The lifting screw of a robot head is driven by a belt from a motor behind the head's housing. This part holds the motor. Datum: the housing's rear face, y backward, x from its centreline.

- Motor: 42 mm square, 0.45 kg, hanging with its shaft up; axis at x 22, y 31; spigot 22 mm, four M3 threads on a 31 mm square, 5 mm deep.
- It must move 4 mm towards the housing to take the belt, and 1 mm away to tension it.
- The pulley begins 11.5 mm above the motor's flange, and the belt's middle runs at 18 mm.
- Housing: M4 screws come through its wall at x ±22, all at one height.
- A sheet box surrounds the motor: inside x ±50.5, rear wall at y 80.5. The same part carries that wall and a cable-chain shelf, by M4 screws at x ±22.
- Belt pull: about 130 N towards the housing.

Housing in front, sheet wall behind, motor between: a flat plate spans all three. It is 94 × 80.5 mm, so it fills the depth and leaves 3.5 mm to each side of the box.

Its thickness comes from the edges. Each takes two M4 threads, 10 mm deep, and 8 mm leaves 2 mm of metal above and below them. The belt's pull presses the plate against the housing, but it acts 10 mm above the plate's top edge and so also tips the plate, with 130 N × 10 mm = 1.3 N m. If the two front screws held that alone, 4 mm below the edge, each would carry 1300 / 4 / 2 = about 160 N, which is little for an M4.

The spigot's opening and the four screw holes are slots, 5 mm longer than wide, which gives the 4 mm of slack and 1 mm of tension. The screw heads are sunk 3.5 mm, flush beneath the pulley. M3 × 8 screws then reach 3.5 mm into the motor.

It is milled from 6061 plate in two set-ups, and a jig guides the edge threads. Aluminium also leads the motor's heat into the housing.

CAD program (OpenSCAD, mm):

```openscad
// Motor plate. The motor slides in slots: forward to take the belt, back to tension it.
//
// The housing's rear face is at y = -24 here; z = 0 is the plate's underside, where the motor's flange bears.

$fn = 96;
eps = 0.01;

// The two places half to each side of middle.
function both(half, middle = 0) = [middle - half, middle + half];

PITCH = 0.7;        // M4
CLEARANCE = 3.4;    // M3
COUNTERBORE = 6.2;  // M3
DRILL_POINT = 118;
SHEET = 1.5;
NEMA17_BOLTS = 31;
NEMA17_PILOT = 22;
Z_HALF = 52;
Z_REAR = -24;
Z_WALL = 4;
Z_INNER = Z_HALF - Z_WALL;
SCREW_X = 22;
SCREW_Y = -53;
MOTOR_PLATE_T = 8;
MOTOR_PLATE_SCREWS = both(22);
Z_CENTRES = 60;
Z_MOTOR_Y = SCREW_Y + Z_CENTRES;
BOX_REAR = 58;

bolts = NEMA17_BOLTS / 2;
slack = 4;
pull = 1;
middle = Z_MOTOR_Y + (pull - slack) / 2;

module oblong(us, vs, radius) {
    offset(r = radius) offset(delta = -radius)
        translate([us[0], vs[0]])
            square([us[1] - us[0], vs[1] - vs[0]]);
}

// A slot along y, cut from floor up through the plate's top.
module slot(width, floor) {
    translate([0, 0, floor])
        linear_extrude(MOTOR_PLATE_T - floor + eps)
            hull()
                for (y = both((slack + pull) / 2))
                    translate([0, y]) circle(d = width);
}

// A blind thread at its major diameter, up along z; it is drilled three pitches deeper
// and ends in the drill's cone.
module tap(m, depth) {
    core = (m - PITCH) / 2;
    drilled = depth + 3 * PITCH;
    rotate_extrude()
        polygon([
            [0, -eps],
            [m / 2, -eps],
            [m / 2, depth],
            [core, depth],
            [core, drilled],
            [0, drilled + core / tan(DRILL_POINT / 2)]
        ]);
}

difference() {
    linear_extrude(MOTOR_PLATE_T)
        oblong(both(Z_INNER - 1), [Z_REAR, BOX_REAR - SHEET], 2);

    translate([SCREW_X, middle, 0])
        slot(NEMA17_PILOT + 0.2, -eps);

    for (x = both(bolts, SCREW_X), y = both(bolts, middle))
        translate([x, y, 0]) {
            slot(CLEARANCE, -eps);
            slot(COUNTERBORE, MOTOR_PLATE_T - 3.5);
        }

    for (x = MOTOR_PLATE_SCREWS) {
        translate([x, Z_REAR, MOTOR_PLATE_T / 2])
            rotate([-90, 0, 0]) tap(4, 10);
        translate([x, BOX_REAR - SHEET, MOTOR_PLATE_T / 2])
            rotate([90, 0, 0]) tap(4, 10);
    }
}
```
